A drone's arm is a carbon tube, 14 mm outside, 10 mm inside and 120 GPa stiff, that leaves its clamp through a flat face 25 mm wide and 18 high, square to the tube. This part sits on the tube against that face. It sets how far the tube enters the clamp, and stops a tumble from driving it inward with 150 N. The rotor lifts with up to 9.2 N, 150 mm beyond the face, and any stiffness added to the tube near the face is welcome. The drone flies in light rain. 480 are needed a year.

A plain ring does the job, turned and bored from 6061 bar in one chucking, then faced on the end that bears on the clamp and anodised.

The bore is 14.1 mm, which leaves 0.05 mm a side for epoxy. Over the 14 mm length the bond covers 616 mm², so 150 N shears it at only 0.24 MPa. The length is there for stiffness. At 19 mm outside, the sleeve has a bending stiffness of 312 N m² (70 GPa x 4,460 mm⁴) against the tube's 167, so the bonded length is nearly three times as stiff where the lift's moment is greatest. That costs 4.8 g.

The outer end has a 1 mm chamfer outside and a 0.3 mm lead-in at the bore.

The model, in FreeCAD:

```python
"""Arm sleeve."""

import FreeCAD as App
import Part
from FreeCAD import Vector

LEAD_IN = 0.3
SLEEVE_D, SLEEVE_L, SLEEVE_BORE, SLEEVE_CHAMFER = 19, 14, 14.1, 1

sleeve = Part.makeCylinder(SLEEVE_D / 2, SLEEVE_L)
top_edges = [e for e in sleeve.Edges if abs(e.CenterOfMass.z - SLEEVE_L) < 0.01]
sleeve = sleeve.makeChamfer(SLEEVE_CHAMFER, top_edges)

sleeve = sleeve.cut(Part.makeCylinder(SLEEVE_BORE / 2, SLEEVE_L + 2, Vector(0, 0, -1)))
bore_edges = [
    e
    for e in sleeve.Edges
    if isinstance(e.Curve, Part.Circle)
    and abs(e.Curve.Radius - SLEEVE_BORE / 2) < 0.01
    and abs(e.CenterOfMass.z - SLEEVE_L) < 0.01
]
sleeve = sleeve.makeChamfer(LEAD_IN, bore_edges)

result = sleeve
Part.show(result)
```
